- One of two gripping pieces that form the V of a bench pipe vise. 10,000 a year.
- Datum: its seat in the iron base, a flat 25.6 mm wide that slopes at 30 degrees. A ridge closes the lower edge, and a wall about 5 mm high the upper one. The base is about 40 mm long here.
- Fixing point: an M5 thread, 10 mm deep, in the middle of the seat.
- The gripping plane lies 11 mm above the seat, in line with a pipe rest further back.
- Steel pipe of 10.3 to 60.3 mm outside touches it 1.6 to 16 mm from the ridge, lying parallel to the ridge.
- Load: 4.6 kN square to the seat, 8.3 kN with a freshly greased screw, while the pipe is twisted by a threading tool.
- Oil, swarf and damp. The user must be able to replace it with hand tools.

Grip against twisting calls for teeth that run along the pipe. Eight teeth at 3.2 mm pitch put one close to the ridge for the smallest pipe. Each has a 0.2 mm land, since a knife edge would chip.

One land may carry the full 4.6 kN. Where the screw recess shortens it to 29 mm, that is about 800 MPa, so the jaw is 42CrMo4, oil quenched and tempered to 45 HRC. Under more load the softer pipe gives way and spreads the contact.

The block is 25.4 x 38 x 11 mm, 0.2 mm narrower than its seat. It is sawn from flat bar, and 90 degree grooves are milled straight through. The hole is drilled before hardening, and oiled phosphate slows rust.

An M5 cap screw enters from the toothed face. Its head seats 3.8 mm above the back, so its top stays 0.7 mm below the tooth roots and never touches the pipe.

The model, in CadQuery:

```python
"""Lower jaw."""

import cadquery as cq

M5_CLEAR = 5.3
LOWER_W, LOWER_L, LOWER_H, LOWER_TEETH, TOOTH_LAND, CBORE_D = 25.4, 38, 11, 8, 0.2, 9.5
JAW_SCREW_SEAT = 3.8


def lower_grooves():
    """Roots (x, z) of the 90 degree grooves between a lower jaw's teeth."""
    pitch = LOWER_W / LOWER_TEETH
    return [(k * pitch - LOWER_W / 2, LOWER_H - (pitch - TOOTH_LAND) / 2) for k in range(LOWER_TEETH + 1)]


def toothed_block(width, length, height, grooves):
    block = cq.Workplane("XY").box(width, length, height, centered=(True, True, False))
    for x, z in grooves:
        groove = (
            cq.Workplane("XZ")
            .polyline([(x, z), (x + 7, z + 7), (x - 7, z + 7)])
            .close()
            .extrude(length, both=True)
        )
        block = block.cut(groove)
    return block


jaw = (
    toothed_block(LOWER_W, LOWER_L, LOWER_H, lower_grooves())
    .copyWorkplane(cq.Workplane("XY", origin=(0, 0, LOWER_H)))
    .pushPoints([(0, 0)])
    .cboreHole(M5_CLEAR, CBORE_D, LOWER_H - JAW_SCREW_SEAT)
)

result = jaw
```
